The rotating output of a strain wave reducer is also the inner ring of its crossed roller bearing. Rollers' plane: z = 0, with z outwards.

Thirty 5 x 4.8 rollers run on a 56 circle, axes at 45 degrees, alternately crossed; the outer land is 57 across. A lip seal runs on a 49 diameter from z = 4.5 to 9.5.

The driven link seats at z = 10, with a 15 pilot and eight M6 on a 35 circle. It can take extra pins, and must seal the centre with a 0.8 cord O-ring.

From behind, a gear cup with a 38 boss is clamped at z = -11, over a 0.2 diamond-coated shim of friction 0.45, by eight M5 on a 26.5 circle; the screws reach z = -2.5. Four 3 mm pins on a 21 circle, midway between the M5, and a 14.99 sleeve locate it.

Torque peaks at 369 N m, tilt at 156 N m with 1,560 N sideways. Yearly need: 3,000.

One piece carries both raceway and threads, so it is forged in 100Cr6 and induction hardened 1.7 mm deep at the groove only. The M6 threads come within 3.7 mm of the groove's relief, which leaves about 2 mm of soft steel between.

The land is 55 across and 11 wide, with the ground 45 degree groove in it. A 15 H6 bore right through centres the link in front and the sleeve behind.

Eight M6 of class 12.9 hold about 8 × 15.5 kN × 17.5 mm × 0.15 = 325 N m, short of 369. The 3 mm holes are therefore reamed right through: the cup's pins use the back, and four link pins the front.

The M6 threads are 10 deep, and the M5 are tapped through. Outside all the holes, a face groove from 43.5 to 46 diameter, 0.6 deep, squeezes the 0.8 cord by a quarter.

The part in build123d (millimetres):

```python
"""Output flange. z points outwards as in the brief, but the rollers' plane lies at z = 26 here."""

from math import radians, sqrt, tan
from build123d import *

SEAM_Z = 24  # where the bearing's two outer rings meet on their outside
LIP_H = 2
RACE_Z = SEAM_Z + LIP_H  # the rollers' plane, where the outer rings bear on each other
RACE_PCD = 56
ROLLER_D = 5
RACE_HALF = ROLLER_D / sqrt(2)  # from a roller's centre to a groove's root: no play; the rollers are graded to a few microns of preload
INNER_LAND_D = 55
RELIEF_W = 1
INNER_RELIEF_D = 48.4
FACE_Z, TRACK_D = 36, 49  # outside the track, the driven link steps back to 1 off the seal
OUTPUT_BORE = 15  # H6, centres the driven link
FACE_GROOVE_IN, FACE_GROOVE_OUT, FACE_GROOVE_H = 43.5, 46, 0.6  # for the driven link's O-ring of 0.8 cord: the link lies on the bare face, squeezes it by a quarter and shuts in the bore and all the holes
OUTPUT_PCD, OUTPUT_N, OUTPUT_ANGLE, OUTPUT_MOUTH = 35, 8, 22.5, 6.9  # M6, class 12.9: 325 N m by friction on bare steel, and 415 with the link's four pins
OUTPUT_THREAD_L, OUTPUT_DRILL_L = 10, 13
BOSS_PCD, BOSS_SCREW_N, BOSS_MOUTH = 26.5, 8, 5.6  # M5
DOWEL_PCD, DOWEL_N, DOWEL_ANGLE, DOWEL_D, DOWEL_MOUTH = 21, 4, 67.5, 3, 3.3  # reamed right through: the cup's pins lie at the back, and the link takes four ISO 8734 3 m6 in front
LAND_FRONT_Z, LAND_BACK_Z = 30, 19
BOSS_D, BOSS_Z = 38, 15  # the face that the cup is screwed to
THREADS = {3: (0.5, 2.5, 3.4, 5.5, 2.5), 5: (0.8, 4.2, 5.5, 8.5, 4), 6: (1, 5, 6.6, 10, 5)}


def C(size):
    """A chamfer on a corner of a section."""
    return "chamfer", size


def R(size):
    """A radius on a corner of a section."""
    return "radius", size


def inner_race(d):
    """How far the inner groove's flank lies from the rollers' plane at diameter d."""
    return RACE_HALF - (RACE_PCD - d) / 2


OUTPUT_OUTSIDE = [(TRACK_D, FACE_Z, C(0.3)), (TRACK_D, LAND_FRONT_Z, R(0.5)), (INNER_LAND_D, LAND_FRONT_Z, C(0.3)),
                  (INNER_LAND_D, LAND_BACK_Z, C(0.3)), (BOSS_D, LAND_BACK_Z, R(1)), (BOSS_D, BOSS_Z, C(0.3))]
OUTPUT_INSIDE = [(OUTPUT_BORE, FACE_Z, C(0.5)), (OUTPUT_BORE, BOSS_Z, C(0.5))]
VEE_ROOT_D = RACE_PCD - 2 * RACE_HALF + RELIEF_W
OUTPUT_VEE = [(INNER_LAND_D, RACE_Z + inner_race(INNER_LAND_D)), (VEE_ROOT_D, RACE_Z + RELIEF_W / 2), (INNER_RELIEF_D, RACE_Z + RELIEF_W / 2),
              (INNER_RELIEF_D, RACE_Z - RELIEF_W / 2), (VEE_ROOT_D, RACE_Z - RELIEF_W / 2), (INNER_LAND_D, RACE_Z - inner_race(INNER_LAND_D))]


def section(outside, inside=()):
    """The half section of a turned piece, in the XZ plane."""
    corners = [*outside, *reversed(inside)]
    with BuildSketch(Plane.XZ) as sketch:
        Polygon(*[(d / 2, z) for d, z, *_ in corners], align=None)
        for d, z, *edge in reversed(corners):
            for kind, size in edge:
                corner = sketch.vertices().sort_by_distance((d / 2, z, 0))[0]
                chamfer(corner, size) if kind == "chamfer" else fillet(corner, size)
    return sketch.sketch


def facing_back(z):
    """The plane at z, seen from behind."""
    return Plane((0, 0, z), x_dir=(1, 0, 0), z_dir=(0, 0, -1))


def blind_thread(size, thread_l, drill_l, mouth):
    """The half section of a blind tapped hole, with the point of its 140 degree drill."""
    core = THREADS[size][1]
    return section([(0, 0), (mouth, 0), (size, (size - mouth) / 2), (size, -thread_l), (core, -thread_l), (core, -drill_l), (0, -drill_l - core / 2 * tan(radians(20)))])


blank, vee = section(OUTPUT_OUTSIDE, OUTPUT_INSIDE), section(OUTPUT_VEE)
with BuildPart() as tapped:
    revolve(blind_thread(6, OUTPUT_THREAD_L, OUTPUT_DRILL_L, OUTPUT_MOUTH), Axis.Z)
with BuildPart() as flange:
    revolve(blank, Axis.Z)
    revolve(vee, Axis.Z, mode=Mode.SUBTRACT)
    with BuildSketch(Plane.XY.offset(FACE_Z)):
        Circle(FACE_GROOVE_OUT / 2)
        Circle(FACE_GROOVE_IN / 2, mode=Mode.SUBTRACT)
    extrude(amount=-FACE_GROOVE_H, mode=Mode.SUBTRACT)
    with Locations((0, 0, FACE_Z)), PolarLocations(OUTPUT_PCD / 2, OUTPUT_N, OUTPUT_ANGLE):
        add(tapped.part, mode=Mode.SUBTRACT)
    for face, side in ((Plane.XY.offset(FACE_Z), 1), (facing_back(BOSS_Z), -1)):
        with Locations(face):
            with PolarLocations(BOSS_PCD / 2, BOSS_SCREW_N):
                CounterSinkHole(5 / 2, BOSS_MOUTH / 2, counter_sink_angle=90)
            with PolarLocations(DOWEL_PCD / 2, DOWEL_N, side * DOWEL_ANGLE):
                CounterSinkHole(DOWEL_D / 2, DOWEL_MOUTH / 2, counter_sink_angle=90)

result = flange.part
```
